**Stop under the gate of a vacuum valve**

- The gate comes down until this foot meets the case floor. The gate then slides 1.85 mm forward onto its seat, with the foot rubbing on the floor.
- The gate is a 304 disc, 9.8 mm thick, with a flat on its lower edge. The foot's axis is 3.6 mm from the gate's back face. A hole up to 4 mm wide and 11 mm deep may be made there. A 2 mm vent runs from the gate's back face into the hole's inner end, its axis 10.5 mm above the flat.
- The flat must stop 3.3 mm above the floor. At fitting this must be adjustable from 2.1 to 4.5 mm, to suit each welded case.
- The floor is a 304L rib, 14 mm from front to back. The foot's axis moves from 1.8 to 3.65 mm in front of the rib's middle.
- Load on the floor: up to 880 N.
- 1 × 10⁻¹⁰ mbar, 200 °C bake, no grease or zinc, 40,000 cycles between services.
- Yearly need: 300.

The foot rubs on stainless at every closing, without grease. Aluminium bronze slides on 304L without galling and contains no zinc. As a separate screw, the foot can be replaced and its height set.

It is turned in one piece: a sole 8 mm across and 2.1 mm thick, and an M4 shank 8 mm long. With no shims the gate stops at its lowest setting, 2.1 mm. Shim washers under the sole add up to 2.4 mm, and 1.2 mm gives the nominal 3.3 mm. With the thickest pack about 5 mm of full thread still holds, more than one diameter.

Two flats, 6 mm apart, take a spanner, so the sliding face needs no slot. The sole keeps 43 mm². Unless a flat happens to face forward, up to 0.65 mm of its rim hangs over the rib's front edge when the gate is shut. At least 41 mm² still bears, so 880 N presses with at most about 21 MPa.

Below the thread is a relief 1.5 mm long and 3.1 mm in diameter. It lets the sole pull down tight when few or no shims are fitted. Even then the shank ends 1.5 mm short of the gate's vent, so no air is trapped behind it.

The model, in OpenSCAD:

```openscad
// Gate foot. Bronze screw on which the gate slides across the floor. Its shims set the height at which the gate stops. The sliding face is z = 0, and the shank points up.

$fn = 96;

PORT_Z = 76;
FLOOR = 15.5;
GATE_FLAT = 57.2;
GATE_FOOT_THREAD = 4;
GATE_FOOT_L = 8;
SOLE_D = 8;
SOLE_FLATS = 6;
GATE_SHIMS = 1.2;  // nominal pack, from which the sole's thickness follows; keep it, though 0 to 2.4 is fitted to suit each welded case
SOLE_T = round((PORT_Z - FLOOR - GATE_FLAT - GATE_SHIMS) * 10) / 10;
GATE_FOOT_RELIEF = [3.1, SOLE_T, SOLE_T + 1.5];  // diameter, from z, to z
CHAMFER = 0.5;
eps = 0.01;

tip = SOLE_T + GATE_FOOT_L;

module turned(profile) {
    rotate_extrude()
        polygon([for (p = profile) [p[0] / 2, p[1]]]);
}

module sole() {
    intersection() {
        cylinder(d = SOLE_D, h = SOLE_T);
        translate([-SOLE_D, -SOLE_FLATS / 2, -eps])
            cube([2 * SOLE_D, SOLE_FLATS, SOLE_T + 2 * eps]);
    }
}

// M4, relieved above the sole
module stud() {
    turned([
        [0, 0],
        [GATE_FOOT_RELIEF[0], 0],
        [GATE_FOOT_RELIEF[0], GATE_FOOT_RELIEF[2]],
        [GATE_FOOT_THREAD, GATE_FOOT_RELIEF[2]],
        [GATE_FOOT_THREAD, tip - CHAMFER],
        [GATE_FOOT_THREAD - 2 * CHAMFER, tip],
        [0, tip],
    ]);
}

union() {
    sole();
    stud();
}
```
